Four eyes on a robot's levelling rods each hold a 62 mm bearing, and each needs its open side closed and the bearing's outer ring kept from creeping out. In the eye, 89 mm or more across, the ring lies 8 mm below the face, and four M5 threads stand on a 74 mm circle. A fixed 38 mm washer inside reaches 1 mm above that face, and the eye tilts a little around it; side force is no more than 500 N. That makes 1,200 a year, in dusty halls.

With so little force on it, the cap can be light: aluminium 6061-T6 gives about 0.1 kg where steel would give 0.3, and it turns quickly at 1,200 a year.

The spigot does the real work. It is 8 mm long, so it just reaches the bearing's outer ring and backs it, and it fits the bore with 0.06 mm of play. Its wall is 4 mm, leaving a 54 mm recess in which the 38 mm washer has 8 mm all round for tilting.

The recess goes 3 mm above the eye's face, 2 mm clear of the washer. To keep metal over it, the middle is crowned by 3 mm, while the flange stays 6 mm thick and 84 mm across. Four 5.5 mm holes take the screws, and the cap is painted on its outside only. The spigot and the flange's underside stay bare, since a coat of 0.05 mm would add 0.1 mm to the spigot's diameter, more than its play.

The part in CadQuery (millimetres):

```python
"""Rod cap."""

import cadquery as cq

LEAD_IN = 0.8
CLEARANCE = {3: 3.4, 4: 4.5, 5: 5.5, 6: 6.6, 8: 9, 10: 11, 12: 13.5, 16: 17.5}
HOUSING = 0.03
SLIP = 0.06

EYE_BEARING = (30, 62, 20)
ROD_CAP, ROD_PCD = (84, 6), 74
EYE_HALF, EYE_SHOULDER, EYE_BORE = 18, 54, EYE_BEARING[1] - HOUSING

EYE_RING = EYE_BEARING[2] / 2
ROD_CAP_PROFILE = [(0, 3), (EYE_SHOULDER / 2, 3), (EYE_SHOULDER / 2, EYE_RING - EYE_HALF), ((EYE_BORE - SLIP) / 2, EYE_RING - EYE_HALF),
                   ((EYE_BORE - SLIP) / 2, 0), (ROD_CAP[0] / 2, 0), (ROD_CAP[0] / 2, ROD_CAP[1]), (24, ROD_CAP[1]), (20, ROD_CAP[1] + 3), (0, ROD_CAP[1] + 3)]

result = (
    cq.Workplane("XZ")
    .polyline(ROD_CAP_PROFILE)
    .close()
    .revolve(360, (0, 0), (0, 1))
    # the rim of the flange
    .edges(cq.selectors.RadiusNthSelector(-1))
    .chamfer(0.5)
    # the lead-in of the spigot
    .faces("<Z")
    .edges(cq.selectors.RadiusNthSelector(-1))
    .chamfer(LEAD_IN)
    # the screw holes
    .copyWorkplane(cq.Workplane("XY", origin=(0, 0, ROD_CAP[1])))
    .polarArray(ROD_PCD / 2, 45, 360, 4)
    .hole(CLEARANCE[5], ROD_CAP[1])
)
```
